A furnace door has a fibre plug on the hot side and two arms that carry it. One part must join them, and bear an air shutter on its front. Datum: the plug's centre, and the door's front plane.
- Plug: 260 wide, 196 high, about 0.8 kg; its front lies 17 back. Four 4.2 tapping screws enter it from above and below, 95 to each side, 30 back. The soft board cannot hold them alone.
- Arms: inner faces 282.5 apart. M4 screws from outside, 9.5 back, at 97, 77 and 49 below centre and 79 above; no room for loose nuts.
- Shutter: slides on the front face, on M4 studs 100 to each side, 45 below centre.
- Air passages: 10 mm, 66 to each side, 45 below centre.
- The door's front sheet takes up the first 1 mm of depth.
- Hot, with fumes; 1,000 a year.

The plug wants to be gripped from behind its front face and the arms want flanges at the sides, so one sheet is bent both ways. I laser-cut it from 1 mm stainless 304, which stands heat and fumes.

Top and bottom flanges run 22 mm back along the plug, 196 mm apart inside. The plug screws tighten in 3.2 mm pilots in this steel and only pin the board, so the fibre carries no thread. The flanges' free corners are rounded to 6 mm.

The side flanges turn forward, with outer faces 282.5 mm apart, and end 2.5 mm behind the front plane, clear of the door's front sheet. Each has four 5.4 mm holes for M4 clinch nuts, so the arms are screwed on from outside.

The flat web is the shutter's track. It has two 4 mm holes for pressed-in studs and the two 10 mm air holes.

CAD program (OpenSCAD, mm):

```openscad
// Retainer. The plug's centre is at x = 0, z = 281, and the door's front plane at y = 0; y runs back and z up.

$fn = 96;

SKIN = 1;
PLATE = 4;
PILOT = 3.2;
CLINCH = 5.4;  // shank of the M4 clinch nuts
MID_Z = 281;
COLLAR_W = 260;
COLLAR_H = 196;
DOOR_X = 146.5;
DOOR_Z = 174;
DOOR_SIDE = 17;
EDGE_Y = 9.5;
EDGE_ZS = [184, 204, 232, 360];
UPSTAND = 22;
PLUG_SCREW_X = 95;
PLUG_SCREW_IN = 13;
AIR_X = 66;
AIR_Z = 236;
AIR_D = 10;
STUD_X = 100;
PAN_PLAY = 0.25;  // each side, so that the door's front sheet, bent back at its sides, slips over the arms
ARM_X = DOOR_X - SKIN - PAN_PLAY - PLATE;
ARM_Y = 2.5;
CORNER_R = 6;
BOTH = [-1, 1];
eps = 0.01;

// Directions of the holes
ALONG_X = [0, 90, 0];
ALONG_Y = [90, 0, 0];
ALONG_Z = [0, 0, 0];

DOOR_SCREWS = [for (s = BOTH, z = EDGE_ZS) [s * DOOR_X, EDGE_Y, z]];
PLUG_SCREWS = [for (s = BOTH, x = [-PLUG_SCREW_X, PLUG_SCREW_X])
    [x, DOOR_SIDE + PLUG_SCREW_IN, MID_Z + s * (COLLAR_H / 2 + SKIN)]];
STUDS = [for (s = BOTH) [s * STUD_X, DOOR_SIDE, AIR_Z]];
AIR_HOLES = [for (s = BOTH) [s * AIR_X, DOOR_SIDE, AIR_Z]];

low = MID_Z - COLLAR_H / 2;
top = MID_Z + COLLAR_H / 2;
back = DOOR_SIDE - SKIN;

// A box between the limits x, y and z.
module block(x, y, z) {
    translate([x[0], y[0], z[0]])
        cube([x[1] - x[0], y[1] - y[0], z[1] - z[0]]);
}

module holes(places, d, way, reach = 7) {
    for (p = places)
        translate(p) rotate(way) cylinder(d = d, h = 2 * reach, center = true);
}

// A rectangle that stands on y = 0, with its two lower corners rounded.
module tray(w, h, r) {
    hull() {
        for (s = BOTH) translate([s * (w / 2 - r), r]) circle(r);
        translate([-w / 2, h - 1]) square([w, 1]);
    }
}

// Section of sheet bent to a U: its web lies on y = 0 and it opens to +y.
module folded(w, h, t = SKIN, r = SKIN) {
    difference() {
        tray(w, h, r + t);
        translate([0, t]) tray(w - 2 * t, h, r);
    }
}

// Web across the door, with a flange on each side for the arms.
module arms() {
    difference() {
        translate([0, DOOR_SIDE, DOOR_Z + 3])
            linear_extrude(top - 10 - (DOOR_Z + 3))
                mirror([0, 1]) folded(2 * ARM_X, DOOR_SIDE - ARM_Y);
        block([-COLLAR_W / 2 - 2, COLLAR_W / 2 + 2],
              [back - eps, DOOR_SIDE + eps],
              [DOOR_Z, low + 3]);
    }
}

// Web with the upper and lower flanges that hold the plug.
module collar() {
    difference() {
        translate([-COLLAR_W / 2, back, MID_Z])
            rotate([0, 90, 0])
                linear_extrude(COLLAR_W)
                    folded(COLLAR_H + 2 * SKIN, UPSTAND + SKIN);
        // round the free corners of the flanges
        for (s = BOTH)
            translate([s * (COLLAR_W / 2 - CORNER_R), DOOR_SIDE + UPSTAND - CORNER_R, low - SKIN - 1])
                linear_extrude(COLLAR_H + 2 * SKIN + 2)
                    mirror([s < 0 ? 1 : 0, 0])
                        difference() {
                            square(CORNER_R + eps);
                            circle(CORNER_R);
                        }
    }
}

module retainer() {
    difference() {
        union() {
            arms();
            collar();
        }
        holes(DOOR_SCREWS, CLINCH, ALONG_X);
        holes(PLUG_SCREWS, PILOT, ALONG_Z);  // the screws tighten in the sheet, and pin the plug
        holes(STUDS, 4, ALONG_Y);
        holes(AIR_HOLES, AIR_D, ALONG_Y);
    }
}

retainer();
```
